Top cover of a palm-sized quadcopter, 100,000 a year. It also braces the frame posts. Datum (mm): floor midway between the rotors, nose to −y, z up.
- Tub rim: z 24.5, 35 wide, peaking at z 29.9 on the nose; lips inside at x ±16.3.
- Posts: front seats 3.1 across at (±8.6, −28.8, 34.5); rear tops (±17.5, 28.8, 36.4); middle faces (±17.8, 0, 35.9). Front posts cross the skirt, up to 4.8 long, top z 36.4.
- Tray ears: 4.4 wide at y 0, top z 25.8.
- Battery: enters from the tail, 28 wide, top z 37.3, with a 13 wide handle above it behind y 13.
- Trim panel on top: 14 to 17 wide, y −29.5 to 10.5, edge z 38.6, feet at y −13 and −3, z 40.
- Two 3 mm lamps, facing forward, at (±12.2, −36.2, 33).
- Blades: 58 mm discs at (±45, ±45), above z 41.

A hard landing pushes one side's posts inward with 75 N.

The cover has to join six post heads while a battery slides beneath it, so its inside is set first.

- **Material:** ABS, injection moulded, with 1.1 mm walls (1 mm under the panel) and 1° of draft. The skirt's inner face then lies 0.1 mm outside the tub's lips.
- **Battery:** the roof's underside is at z 37.6, 0.3 mm over the battery. Its last 2 mm flare upward by 0.7 mm as a lead-in. Behind y 12.5 the roof is open for the handle.
- **Posts:** 3 mm bosses enter the front seats. Ears 2.5 mm thick lie on the rear posts, and pads on the flanks meet the middle ones. Each point takes a 1.4 mm screw, so a landing on one side enters at three places.
- **Panel:** it sits in a trough. Its screw heads are sunk 1.4 mm into the roof, clear of the battery.
- **Lamps:** 3.2 mm bores, with a sleeve behind each that stops the lamp's flange. A slide forms each eye and each flank pad.
- **Notches:** their edges lean 3°, because the mould halves shut on each other there.

CAD program (build123d, mm):

```python
"""Canopy."""

from functools import cache
from math import hypot, radians, tan
from build123d import *

WALL = 1.1  # canopy, tub, tray and panel
ROOT_R = 0.35  # inside corners
DRAFT = 1
SHUT_DRAFT = 3  # edges of slits and notches, where the mould's halves shut on each other
SIDES = (1, -1)
PILOT_D, CLEAR_D, BOSS_D, COUNTERBORE_D = 1.1, 1.6, 3.3, 3.2
SINK_D, SINK_H = 3, 1.2  # takes a head that would stand out
LEAD_IN = 0.3  # chamfer at holes and pins
BURIED = 0.5  # how far ribs and bosses reach into the wall that carries them
POST_Y = 28.8
POST_L = 4.4
POST_TOP = 36.4
TIE_X = 8.6
TIE_Z = 33.2
TIE_T = 1.9
TIE_SEAT = 0.6
EAR_SCREW_X = 17.5  # the rear post's head is screwed to the canopy's ear
HEAD_SCREW_Z = 35.9
ROOT_X = 19.6
ROOT_D = 3.6
ROOT_Z = 25.8
ROOT_BACK = ROOT_X - ROOT_D / 2
HALF_W = 17.5
SEAM_Z = 24.5
BEAK_Y = -45.5
CHEEK_X = 14.1
CHEEK_Y = -42
FLANK_Y = -34
LIP_Z, LIP_HALF = 29.9, 14.8  # top and half width of the V between canopy and nose
SKIRT_END, SHOULDER_END = 26.1, 28
ROOF_Z = 37.6  # the canopy's underside over the battery
MOUTH_HALF, MOUTH_L, MOUTH_H = 14.3, 2, 0.7  # there it flares to lead the cartridge in
CROWN = [  # y, height on the middle line, fall to the flank
    (-48, 32.3, 2.2), (-43, 35.3, 2.2), (-37, 38.2, 2.2), (-30, 41, 2.2), (-21, 43.5, 2.1), (-11, 45, 2),
    (-1, 45.4, 1.9), (9, 44.7, 1.6), (19, 42.7, 1.1), (25, 40.7, 0.7), (31, 38.2, 0.3),
]
FLANK_R = 1.2
BEAK_PLANE = ((0, BEAK_Y, 31.6), (0, -0.85, 0.53))  # a point and the normal
EYE_PLANE = ((CHEEK_X, CHEEK_Y, 30.7), (0.38, -0.71, 0.59))
EYE_POCKET, EYE_DEPTH = [(15.5, 36.2), (7, 33.6), (14, 31.1)], 0.5  # corners as x, z
LAMP_AT = (12.2, -36.2, 33)  # the back of its flange
LAMP_BORE = 3.2
LAMP_FLANGE_T = 1
WELL = [(6.9, -29.5), (8.3, -13), (8.5, 4)]  # half width and y of the trough between the shoulders
WELL_BEVEL, BEVEL_SLOPE = 0.9, 0.4
WELL_END, WELL_END_R, WELL_Z = 12.5, 2, ROOF_Z + 1  # its floor, under the panel
EAR_D, EAR_X, EAR_T, EAR_R, EAR_ROOT = 5, 18.5, 2.5, 0.9, 21.5
PAD_FACE_W, PAD_FACE_Z = 3.6, (34, 38)  # on the flank, for the middle post
PANEL_SCREWS, DIMPLE_H = (-13, -3), 1.4  # y of each
TRAY_HALF = 15.2
TRAY_DRAFT = 0.6
ROOT_EAR_D, EAR_NOTCH_Z = 4.4, ROOT_Z + 0.2  # the ears under the middle posts
TOWER_PILOT = 4.4  # depth of the screw holes in the bosses that enter the front posts' seats


def mirrored(half):
    """The closed outline of which these points are the +x side."""
    return [*half, *[(-x, y) for x, y in reversed(half) if x]]


def flat(points, plane=Plane.XY):
    return Face(Wire.make_polygon([plane.from_local_coords(p) for p in points]))


def block(x0, x1, y0, y1, z0, z1):
    return Solid.make_box(abs(x1 - x0), abs(y1 - y0), abs(z1 - z0), Plane((min(x0, x1), min(y0, y1), min(z0, z1))))


def drafted(face, z0, z1, inset=0, draft=DRAFT, at=None):
    """A prism from z0 to z1 that narrows toward z1. At height `at` (or z0) it is the face less the inset."""
    rate, at = tan(radians(draft)) * (1 if z1 > z0 else -1), z0 if at is None else at
    shrunk = lambda by: face.outer_wire().offset_2d(-by, Kind.INTERSECTION) if abs(by) > 1e-6 else face.outer_wire()
    return Solid.make_loft([shrunk(inset + rate * (z - at)).moved(Pos(0, 0, z)) for z in (z0, z1)], ruled=True)


def oblong(x0, x1, y0, y1, radius=0):
    face = flat([(x0, y0), (x1, y0), (x1, y1), (x0, y1)])
    return face.fillet_2d(radius, face.vertices()) if radius else face


def peg(x, y, d, z0, z1, draft=DRAFT):
    """A round boss or core pin, d across at z1, which widens toward z0."""
    plane, h = Plane((x, y, z0), z_dir=(0, 0, z1 - z0)), abs(z1 - z0)
    return Solid.make_cone(d / 2 + h * tan(radians(draft)), d / 2, h, plane) if draft else Solid.make_cylinder(d / 2, h, plane)


def pilot(x, y, z, depth, way=(0, 0, 1)):
    """A screw's pilot hole with a lead-in."""
    hole = peg(0, 0, PILOT_D, 0, depth, 0.6) + Solid.make_cone(PILOT_D / 2 + LEAD_IN, PILOT_D / 2, LEAD_IN)
    return hole.moved(Plane((x, y, z), z_dir=way).location)


def along_y(points, y0, y1):
    """A prism through points x, z."""
    return Solid.extrude(flat(points, Plane.XZ.offset(-y0)), (0, y1 - y0, 0))


def along_x(points, half):
    """A prism through points y, z."""
    return Solid.extrude(flat(points, Plane.YZ.offset(-half)), (2 * half, 0, 0))


def vault(rows, half, low):
    """A solid along y with an arched top; rows: y, height in the middle, fall at `half` from it."""
    sections = []
    for y, z, fall in rows:
        left, right = (-half, y, z - fall), (half, y, z - fall)
        sides = Wire.make_polygon([right, (half, y, low), (-half, y, low), left], close=False)
        sections.append(Wire([Edge.make_three_point_arc(left, (0, y, z), right), *sides.edges()]))
    return Solid.make_loft(sections)


def sunk(rows, inset):
    """The rows of a vault, moved in square to its top."""
    near = [(rows[max(k - 1, 0)], rows[min(k + 1, len(rows) - 1)]) for k in range(len(rows))]
    return [(y, z - inset * hypot(1, (b[1] - a[1]) / (b[0] - a[0])), fall) for (y, z, fall), (a, b) in zip(rows, near)]


def facet(plane, side=1, inset=0):
    (x, y, z), (i, j, k) = plane
    return Plane((side * x, y, z), z_dir=(side * i, j, k)).offset(-inset)


def on_eye(x, z):
    (x0, y0, z0), (i, j, k) = EYE_PLANE
    return Vector(x, y0 - (i * (x - x0) + k * (z - z0)) / j, z)


def lamp_plane(side):
    """Origin on the back of the lamp's flange, z along the lamp."""
    x, y, z = LAMP_AT
    return Plane((side * x, y, z), x_dir=(1, 0, 0), z_dir=(0, -1, 0))


def well_plan(end):
    return flat(mirrored([*WELL, (WELL[-1][0], end)]))


def well_bevel(inset):
    """Breaks the shoulders' inner edges."""
    sections = []
    for y, z, fall in CROWN[2:]:
        (x0, y0), (x1, y1) = WELL[:2] if y < WELL[1][1] else WELL[1:]
        x = min(x0 + (x1 - x0) * (y - y0) / (y1 - y0), WELL[-1][0])
        low = z - fall * (x / HALF_W) ** 2 - WELL_BEVEL - 1.15 * inset
        sections.append(Wire.make_polygon([(a, y, b) for a, b in mirrored([(x - 0.4, low - 0.4 * BEVEL_SLOPE), (x + 4, low + 4 * BEVEL_SLOPE)])]))
    return Solid.make_loft(sections) & block(-20, 20, WELL[0][1] + 0.05 - inset, 40, ROOF_Z if inset else WELL_Z + 0.2, 60)


@cache
def canopy_form(inset=0):
    """The canopy as a solid. With an inset it is the room inside, open downward."""
    low = SEAM_Z - 2 * bool(inset)
    plan = flat(mirrored([(0, BEAK_Y), (CHEEK_X, CHEEK_Y), (HALF_W, FLANK_Y), (HALF_W, SHOULDER_END)]))
    walls, top = drafted(plan, low, 50, inset, at=SEAM_Z), vault(sunk(CROWN, inset), HALF_W + 0.5, 15)
    well, bevel = drafted(well_plan(40), 50, WELL_Z - 3 * inset, -inset, at=WELL_Z), well_bevel(inset)
    with BuildPart() as form:
        add(walls)
        add(top, mode=Mode.INTERSECT)
        flanks = form.edges().filter_by(lambda e: abs((e @ 0.5).X) > HALF_W - 2 and (e @ 0.5).Z > ROOF_Z and e.length > 40)
        fillet(flanks, max(FLANK_R - inset, ROOT_R))
        split(bisect_by=facet(BEAK_PLANE, 1, inset), keep=Keep.BOTTOM)
        for side in SIDES:
            split(bisect_by=facet(EYE_PLANE, side, inset and inset + EYE_DEPTH * inset / WALL), keep=Keep.BOTTOM)
        add(well & block(-20, 20, -50, 50, ROOF_Z, 60) if inset else well, mode=Mode.SUBTRACT)
        add(bevel, mode=Mode.SUBTRACT)
    return form.part


def nose_vee():
    """Below the canopy's lower edge at the nose."""
    vee = flat(mirrored([(0, LIP_Z), (LIP_HALF, SEAM_Z), (LIP_HALF, 10)]), Plane.XZ.offset(-FLANK_Y + 4))
    return Solid.extrude(vee, (0, -40, 0))


def canopy_openings():
    """Open downward: the nose, the slots for the front posts, the notches for the tray's ears, the tail with the cartridge's mouth."""
    slots = [drafted(oblong(*sorted((s * (TRAY_HALF - 1), s * (HALF_W + 2))), -POST_Y - POST_L / 2 - 0.4, -POST_Y + POST_L / 2 + 0.4), 10, POST_TOP + 0.2, draft=SHUT_DRAFT, at=POST_TOP) for s in SIDES]
    notches = drafted(oblong(-30, 30, -ROOT_EAR_D / 2 - 0.25, ROOT_EAR_D / 2 + 0.25), 10, EAR_NOTCH_Z, draft=SHUT_DRAFT, at=EAR_NOTCH_Z)
    tail = drafted(oblong(-30, 30, SKIRT_END, 45), 10, POST_TOP, draft=SHUT_DRAFT, at=POST_TOP)
    flare = [(SHOULDER_END - MOUTH_L, 10), (SHOULDER_END - MOUTH_L, ROOF_Z), (SHOULDER_END, ROOF_Z + MOUTH_H), (45, ROOF_Z + MOUTH_H), (45, 10)]
    mouth = along_x(flare, HALF_W) & drafted(oblong(-MOUTH_HALF, MOUTH_HALF, 0, 50), 9, 40, draft=SHUT_DRAFT, at=ROOF_Z + MOUTH_H)
    return [nose_vee(), *slots, notches, tail, mouth]


def flank_pad(side):
    """The middle post's head is drawn against it; it slopes below, to pass the post."""
    low, high = PAD_FACE_Z
    outline = [(HALF_W - BURIED - 0.3, low - 1.5), (ROOT_BACK, low), (ROOT_BACK, high), (HALF_W - BURIED - 0.3, high)]
    return along_y([(side * x, z) for x, z in outline], -PAD_FACE_W / 2, PAD_FACE_W / 2)


def flank_pilot(side):
    return pilot(side * ROOT_BACK, 0, HEAD_SCREW_Z, ROOT_BACK - MOUTH_HALF + 0.15, (-side, 0, 0))


def flank_bosses(side):
    """Hang from a shoulder beside the cartridge: one behind the pad, and the root of the ear."""
    span = sorted((side * MOUTH_HALF, side * HALF_W))
    root = [(MOUTH_HALF + 0.2, SHOULDER_END), (MOUTH_HALF + 0.2, SKIRT_END - 1), (HALF_W, EAR_ROOT - 1.5), (HALF_W, SHOULDER_END)]
    boss = drafted(oblong(*span, -BOSS_D / 2 + 0.15, BOSS_D / 2 - 0.15), 47, HEAD_SCREW_Z - BOSS_D / 2, draft=TRAY_DRAFT, at=HEAD_SCREW_Z)
    return [boss, drafted(flat([(side * x, y) for x, y in root[::side]]), 47, POST_TOP, at=POST_TOP)]


def ear_holes():
    seat = POST_TOP + EAR_T - SINK_H
    return [peg(s * EAR_SCREW_X, POST_Y, d, z0, z1) for s in SIDES for d, z0, z1 in ((SINK_D, 43, seat), (CLEAR_D, seat, POST_TOP))]


def deck_opening():
    """Behind the panel the trough has no floor, and the battery shows."""
    return drafted(oblong(-WELL[-1][0], WELL[-1][0], WELL_END, 40, WELL_END_R), WELL_Z, ROOF_Z)


def eye_cuts(reach=8):
    """For both eyes: the three-cornered hollow round the lamp, with the lamp's bore."""
    pocket = Face(Wire.make_polygon([on_eye(x, z) - Vector(0, EYE_DEPTH / EYE_PLANE[1][1], 0) for x, z in EYE_POCKET]))
    bore = Solid.make_cylinder(LAMP_BORE / 2, reach + 3, lamp_plane(1).offset(LAMP_FLANGE_T))
    right = Solid.extrude(pocket.fillet_2d(0.3, pocket.vertices()), (0, -reach, 0)) + bore
    return [right, right.mirror(Plane.YZ)]


def lamp_seat(side):
    """A sleeve that hangs from the brow; the lamp's flange stops on it."""
    seat, r = lamp_plane(side).offset(LAMP_FLANGE_T), LAMP_BORE / 2 + WALL
    corners = [seat.from_local_coords(p) for p in ((r, 0), (r + 0.2, 8), (-r - 0.2, 8), (-r, 0))]
    outline = Wire([*Wire.make_polygon(corners, close=False).edges(), Edge.make_three_point_arc(corners[3], seat.from_local_coords((0, -r)), corners[0])])
    return Solid.extrude(Face(outline), (0, -8, 0))


def dimples():
    """Sink the panel's screw heads above the battery: the bosses, and their hollows."""
    top = ROOF_Z + DIMPLE_H
    return [peg(0, y, COUNTERBORE_D + 2, WELL_Z - BURIED, top + 1) for y in PANEL_SCREWS], [peg(0, y, d, ROOF_Z, z) for y in PANEL_SCREWS for d, z in ((COUNTERBORE_D, top), (CLEAR_D, top + 1))]


@cache
def make_canopy():
    outside, inside, between = canopy_form(), canopy_form(WALL), canopy_form(WALL / 2)
    openings, deck, (pads, hollows) = canopy_openings(), deck_opening(), dimples()
    seat = TIE_Z + TIE_T - TIE_SEAT
    inner = [part & between for s in SIDES for part in (peg(s * TIE_X, -POST_Y, BOSS_D - 0.3, 46, seat, 0.6), lamp_seat(s), *flank_bosses(s))]
    holes = [*eye_cuts(), *hollows, *ear_holes(), *[hole for s in SIDES for hole in (pilot(s * TIE_X, -POST_Y, seat, TOWER_PILOT), flank_pilot(s))]]
    with BuildPart() as ears:
        with BuildSketch(Plane.XY.offset(POST_TOP)) as plan:
            with Locations((EAR_X, POST_Y)):
                Circle(EAR_D / 2)
                Rectangle(EAR_X - MOUTH_HALF, EAR_D, align=(Align.MAX, Align.CENTER))
            fillet(plan.vertices().group_by(Axis.X)[0].sort_by(Axis.Y)[-1], EAR_R + 0.3)
        extrude(amount=EAR_T)
        fillet(ears.edges().group_by(Axis.Z)[-1].filter_by(lambda e: e.center().X > MOUTH_HALF + 1.5), EAR_R)
        mirror(about=Plane.YZ)
    with BuildPart() as canopy:
        add(outside)
        add(inside, mode=Mode.SUBTRACT)
        add([*openings, deck], mode=Mode.SUBTRACT)
        add([*inner, *pads, *[flank_pad(s) for s in SIDES]])
        add(ears.part)
        for hole in holes:
            add(hole, mode=Mode.SUBTRACT)
    return canopy.part


result = make_canopy()
```
